- Covers the top of a cryopump's cold array. Air and argon freeze on it, and it shades the charcoal under the first tier from gas that comes from above.
- Datum: its underside at the centre, resting over indium foil on a flat copper web, 47 x 36 mm.
- Four M3 screws on a 36 mm circle, at 45° to the web's sides, clamp it through 7 mm conical washers.
- The first tier below is 120 mm across. Its flat top lies 17.1 mm below the datum.
- A louver about 121 mm across shades the array from the warm inlet. Its lowest point is 14.7 mm above the datum.
- Works at 10 to 20 K in high vacuum; is wetted by melt water when the pump is warmed.
- Yearly need: 300.

Frozen gas gives up its heat on this cap, which must pass it inward to the web. OFHC copper does that with a 0.6 mm sheet. At 300 a year the shell is spun, since that needs only a mandrel and no draw dies.

The form is a flat disc with a sloping rim. It opens steadily outward, so it comes off the mandrel, and the corner has a 3 mm radius, five times the sheet.

The rim drops 15 mm. That leaves 17.1 - 15 = 2.1 mm above the first tier's flat, so gas from above meets bare copper before it can reach the charcoal. Across the rim the cap measures just under 121 mm and stays in the louver's shade.

The four 3.4 mm holes are drilled after spinning. Nickel plating follows, against melt water.

The part in CadQuery (millimetres):

```python
"""Array cap, drawn upside down: the datum is at z = 0, and the rim points up."""

from math import atan2, cos, radians, sin, tan
import cadquery as cq

CLEAR = {3: 3.4, 4: 4.5, 5: 5.5, 6: 6.6}


def on_circle(d, count, start=0):
    angles = [radians(start + 360 * i / count) for i in range(count)]
    return [(d / 2 * cos(a), d / 2 * sin(a)) for a in angles]


ARRAY_SCREWS = on_circle(36, 4, 45)
THIN_T = 0.6
ARRAY_R = 60
TIER_FLAT = 48
ARRAY_CAP = [(0, 0), (TIER_FLAT, 0), (ARRAY_R, 15)], 3


def spun(form, thickness):
    """A shell that lies on the outside of its mandrel line."""
    (start, corner, rim), radius = form
    slope = atan2(rim[1] - corner[1], rim[0] - corner[0])
    bend_x = corner[0] - radius * tan(slope / 2)
    bend_z = corner[1] + radius

    def on_bend(r, angle):
        return bend_x + r * sin(angle), bend_z - r * cos(angle)

    outer = radius + thickness
    return (
        cq.Workplane("XZ")
        .moveTo(*start)
        .lineTo(*on_bend(radius, 0))
        .threePointArc(on_bend(radius, slope / 2), on_bend(radius, slope))
        .lineTo(*rim)
        .lineTo(rim[0] + thickness * sin(slope), rim[1] - thickness * cos(slope))
        .lineTo(*on_bend(outer, slope))
        .threePointArc(on_bend(outer, slope / 2), on_bend(outer, 0))
        .lineTo(start[0], start[1] - thickness)
        .close()
        .revolve(360, (0, 0, 0), (0, 1, 0))
    )


screw_holes = (
    cq.Workplane("XY")
    .pushPoints(ARRAY_SCREWS)
    .circle(CLEAR[3] / 2)
    .extrude(-THIN_T)
)

result = spun(ARRAY_CAP, THIN_T).cut(screw_holes)
```
